A drone's flight controller needs a flat seat above the cable opening in the middle of the hub.

- Stands on four M3 posts, 5.5 mm across flats, at x ±20, y ±56 from the hub's centre.
- Carries a 60 g controller, 44 × 84 mm, on two soft pads 32 mm square at y ±20. The pads do the damping.
- Leads rise to the controller's long sides from x ±31 outward.
- A radio begins at y −86 and a receiver at y 103.
- Sheltered under a canopy, but damp.
- Sixty a year.

A flat plate is enough, laser-cut from 1.52 mm 6061-T6 and anodised against damp.

It measures 56 × 126 mm. The width gives the 44 mm controller a 6 mm margin on each side and stays 3 mm inside the rising leads. The length puts 5.3 mm of metal beyond each 3.4 mm screw hole.

The controller's 0.6 N in the middle of the 112 mm span bends the plate by about 0.02 mm, so it needs no flanges or ribs. Corners of 6 mm radius spare the leads that pass close by. There are no holes for the controller, since its pads are bonded on.

The part in build123d (millimetres):

```python
"""Deck."""

from build123d import *

CLEAR = {2: 2.4, 2.5: 2.9, 3: 3.4, 3.5: 3.9, 4: 4.5, 5: 5.5}  # clearance holes, ISO 273
DECK, DECK_T, DECK_SCREWS = (56, 126), 1.52, (40, 112)
UP = (0, 0, 1)


def corners(size):
    return [(i * size[0] / 2, j * size[1] / 2) for i in (1, -1) for j in (1, -1)]


def flat(sketch, thickness):
    with BuildPart() as plate:
        extrude(sketch, amount=thickness, dir=UP)
    return plate.part


with BuildSketch() as plan:
    RectangleRounded(*DECK, 6)
    with Locations(*corners(DECK_SCREWS)):
        Circle(CLEAR[3] / 2, mode=Mode.SUBTRACT)

result = flat(plan.sketch, DECK_T)
```
